This spindle carries a free-rolling cone that leans 6° from the spindle's axis. Heights are from the cone's apex, which lies on that axis.

Along the leaning axis: the cone's back is at 13.5 mm, behind it a needle thrust bearing and washer, 2.77 mm thick together and 19.05 mm wide. The 7.93 mm stem ends at 34.3 mm. It runs in two drawn cups, 12.7 mm outside and 7.92 mm long, starting at 16.4 and 24.5 mm. A snap ring on the stem at 32.5 mm springs out to 8.9 mm.

Along the spindle: a needle bearing with a 23.81 mm bore runs directly on the spindle around the cups. An 8 × 16 × 5 mm thrust bearing sits at 37 mm. A hub with an 8 mm bore bottoms on the end at 89 mm, held by a 3 mm cross pin at 82.5 mm.

Loads: 850 N down, 850 N sideways at the cone, 8 N·m. Greased. 8,000 a year.

Needles run straight on the spindle, so it needs a hard skin over a tough core: 16MnCr5, case hardened. Head, shoulder and stem are ground in one holding after hardening.

The head is 23.81 mm in diameter, as the bearing wants, and ends at 37 mm under the thrust bearing. Its lower face is cut square to the leaning axis at 16.27 mm, so it backs the washer evenly outside the bore. The 12.7 mm bore for the cups is made on a fixture tilted by 6°. It leaves a wall of 2.2 mm at its deepest side. Beyond it a 9.3 mm bore gives the snap ring room to open behind the cups, and about 2 mm of steel remains above.

The upper shaft is 7.96 mm thick. At the cross hole 8 N·m twists it to about 120 MPa. The hole is countersunk on one side, which helps the pin in.

The part in FreeCAD (millimetres):

```python
"""Shaft. The head's face is square to the cone, and backs its thrust washer."""

import math

import FreeCAD as App
import Part
from FreeCAD import Vector

BREAK = 0.5
APEX_Z = 13.5
TILT = 6
CONE_BACK = 13.5
CAGE_T = 1.98
WASHER_T = 0.79
CUP_D, CUP_L, CUP_Z, CUP_MOUTH = 12.7, 7.92, (16.4, 24.5), 0.4  # two B-55
CLIP_ROOM = 9.3
CLIP_FLOOR = 34.6
HEAD_D = 23.81
HEAD_TOP = 37
SHAFT_D = 7.96
SHAFT_ROOT = 0.4
SHAFT_END = 89
HEAD_FACE, CUP_FLOOR = CONE_BACK + CAGE_T + WASHER_T, CUP_Z[1] + CUP_L
CLUTCH_Z = 86
CROSS_Z = 10
CROSS_PIN = 3
CROSS_MOUTH = 4
SOCKET_L = APEX_Z + SHAFT_END - CLUTCH_Z  # the shaft's end bottoms in the hub, which lines up the cross holes

r, end, cup = HEAD_D / 2, SHAFT_D / 2, CUP_D / 2
origin, axis = Vector(0, 0, 0), Vector(0, 0, 1)

head_line = Part.makePolygon([
    Vector(0, 0, 0),
    Vector(r, 0, 0),
    Vector(r, 0, HEAD_TOP - BREAK),
    Vector(r - BREAK, 0, HEAD_TOP),
    Vector(end + SHAFT_ROOT, 0, HEAD_TOP),
])
mid = SHAFT_ROOT * (1 - math.sqrt(0.5))
root = Part.Arc(
    Vector(end + SHAFT_ROOT, 0, HEAD_TOP),
    Vector(end + mid, 0, HEAD_TOP + mid),
    Vector(end, 0, HEAD_TOP + SHAFT_ROOT),
).toShape()
shaft_line = Part.makePolygon([
    Vector(end, 0, HEAD_TOP + SHAFT_ROOT),
    Vector(end, 0, SHAFT_END - BREAK),
    Vector(end - BREAK, 0, SHAFT_END),
    Vector(0, 0, SHAFT_END),
    Vector(0, 0, 0),
])
profile = Part.Wire(head_line.Edges + [root] + shaft_line.Edges)
shaft = Part.Face(profile).revolve(origin, axis, 360)

# everything below the head's face, with the cups' bore and the clip's room
points = [
    (0, -r), (HEAD_D, -r), (HEAD_D, HEAD_FACE),
    (cup + CUP_MOUTH, HEAD_FACE), (cup, HEAD_FACE + CUP_MOUTH), (cup, CUP_FLOOR),
    (CLIP_ROOM / 2, CUP_FLOOR), (CLIP_ROOM / 2, CLIP_FLOOR), (0, CLIP_FLOOR),
    (0, -r),
]
bore = Part.Face(Part.makePolygon([Vector(x, 0, z) for x, z in points])).revolve(origin, axis, 360)
bore.rotate(origin, Vector(0, 1, 0), TILT)

# the cross hole, with a 90 degree mouth that is CROSS_MOUTH wide at y = -end
cross_z = SHAFT_END - SOCKET_L + CROSS_Z
hole = Part.makeCylinder(CROSS_PIN / 2, HEAD_D, Vector(0, -r, cross_z), Vector(0, 1, 0))
mouth = Part.makeCone(
    CROSS_MOUTH, 0, CROSS_MOUTH, Vector(0, -end - CROSS_MOUTH / 2, cross_z), Vector(0, 1, 0)
)

result = shaft.cut(bore).cut(hole).cut(mouth)
Part.show(result)
```
